In a robot's wrist, two equal gears pass the last axis's drive along one side of the tilting housing. This part closes their grease room and carries the outer ends of both shafts.

- Datum: the housing's flat joint face. The shaft axes are square to it and 82 mm apart. The cover is bedded on it in liquid gasket.
- Each shaft ends in a 6202 bearing (35 × 11 mm) that lies wholly beyond the joint face, with a 0.5 mm shim behind it. The shaft's end is flush with the bearing.
- Housing threads: M5, 51 mm to either side of each axis, and two more 51 mm from the rear axis, 30° off the line of centres.
- Two 5 mm dowels midway between the axes, ±51 mm.
- Up to 1 kN radial load at a bearing.
- Grease must be filled and drained through M10 × 1 plugs.
- Spray and heat outside. 500 a year.

Both bearing seats have to line up with bores in another casting, so they are milled in one setting with the joint face and the dowel holes. One dowel is round and the other relieved, so the scatter of their distance doesn't bind.

The seats are 11.5 mm deep, for bearing and shim, and 35.03 mm wide, so the outer rings slide in. A 1 mm relief behind each keeps the turning parts off the floor. With the cover 17 mm thick, 4.5 mm of metal remains there. One kilonewton on 35 × 11 mm is 2.6 MPa, which A356 carries easily.

A sand casting gives the rounded outline with its sloping rim, and leaves only the functional faces to mill. The eight screws sit in wells on 6 mm of metal. Two threaded ports between the shafts, each on a spot face, serve for filling and draining.

Screws in the housing's six threads alone don't clamp the front end: the joint runs 160 mm round it from one screw to the next, and its tip lies 57 mm beyond them, so grease can seep out and spray in. The cover therefore has two more M5 screws there, 51 mm from the front axis and 30° off the line of centres, like the pair at the rear. They cut the longest run round the front to 53 mm, and the tip lies 13 mm beyond them. The housing's designer is asked for two more M5 threads at these places, as deep as the other six.

The part in FreeCAD (millimetres):

```python
"""Side cover."""

import math
import FreeCAD as App
import Part
from FreeCAD import Vector

STOCK = 3  # machining stock on castings
G7 = 0.03  # the play on the ring of a ball bearing that slides into place
COVER_SHIM = 0.5
LEAD = 0.6  # lead-in chamfer
CLEAR = {3: 3.4, 4: 4.5, 5: 5.5, 6: 6.6, 8: 9, 10: 11, 12: 13.5, 16: 18, 20: 22}
SIDE_R = 57
SIDE_MODULE = 2
SIDE_TEETH = 41
CROSS_Y = SIDE_MODULE * SIDE_TEETH
SIDE_COVER_T = 17
BEARINGS = {"6202": (15, 35, 11), "6302": (15, 42, 13), "6006": (30, 55, 13), "6910": (50, 72, 12)}


def polar(radius, angle, centre=(0, 0)):
    return centre[0] + radius * math.cos(math.radians(angle)), centre[1] + radius * math.sin(math.radians(angle))


def ring(radius, angles, centre=(0, 0)):
    return [polar(radius, angle, centre) for angle in angles]


def bores(points, d, z0, z1):
    """Upright cylinders of diameter d from z0 to z1."""
    return [Part.makeCylinder(d / 2, z1 - z0, Vector(x, y, z0)) for x, y in points]


CROSS = (CROSS_Y, 0)
SIDE_SCREWS = ring(51, (90, 150, 210, 270)) + ring(51, (-90, -30, 30, 90), CROSS)
SIDE_DOWELS = [(CROSS_Y / 2, -51), (CROSS_Y / 2, 51)]
SIDE_PORTS = [(CROSS_Y / 2, -26), (CROSS_Y / 2, 26)]
COVER_SEAT = BEARINGS["6202"][2] + COVER_SHIM


def side_outline(radius, z):
    a, b = Vector(0, -radius, z), Vector(CROSS_Y, -radius, z)
    c, d = Vector(CROSS_Y, radius, z), Vector(0, radius, z)
    return Part.Wire([
        Part.LineSegment(a, b).toShape(),
        Part.Arc(b, Vector(CROSS_Y + radius, 0, z), c).toShape(),
        Part.LineSegment(c, d).toShape(),
        Part.Arc(d, Vector(-radius, 0, z), a).toShape(),
    ])


def side_cover_skin():
    sections = ((-STOCK, SIDE_R + 0.2), (10, SIDE_R - 0.3), (SIDE_COVER_T, SIDE_R - 13))
    return Part.makeLoft([side_outline(radius, z) for z, radius in sections], True, True)


# joint face
part = side_cover_skin().cut(Part.makeBox(260, 180, STOCK, Vector(CROSS_Y / 2 - 130, -90, -STOCK)))

# bearing seats
seat_d = BEARINGS["6202"][1] + G7
cuts = bores([(0, 0), CROSS], seat_d, 0, COVER_SEAT)
cuts += [Part.makeCone(seat_d / 2 + LEAD, seat_d / 2, LEAD, Vector(x, y, 0)) for x, y in [(0, 0), CROSS]]

# shaft reliefs
cuts += bores([(0, 0), CROSS], 29, COVER_SEAT, COVER_SEAT + 1)

# dowels, reamed
dowel_d, dowel_depth = 5, 6.5
drill_d, drill_depth = dowel_d - 0.2, dowel_depth + 1.5
cuts += bores(SIDE_DOWELS, dowel_d, 0, dowel_depth)
cuts += bores(SIDE_DOWELS, drill_d, 0, drill_depth)
cuts += [Part.makeCone(drill_d / 2, 0, drill_d / 2 * math.tan(math.radians(20)), Vector(x, y, drill_depth))
         for x, y in SIDE_DOWELS]

# screw wells and screws
cuts += bores(SIDE_SCREWS, 9.5, 6, SIDE_COVER_T)
cuts += bores(SIDE_SCREWS, CLEAR[5], 0, 6)

# Spot faces and threads for M10 x 1 plugs, DIN 908
cuts += bores(SIDE_PORTS, 17, SIDE_COVER_T - 2, SIDE_COVER_T)
cuts += bores(SIDE_PORTS, 10, 0, SIDE_COVER_T - 2)

result = part.cut(cuts).removeSplitter()
Part.show(result)
```
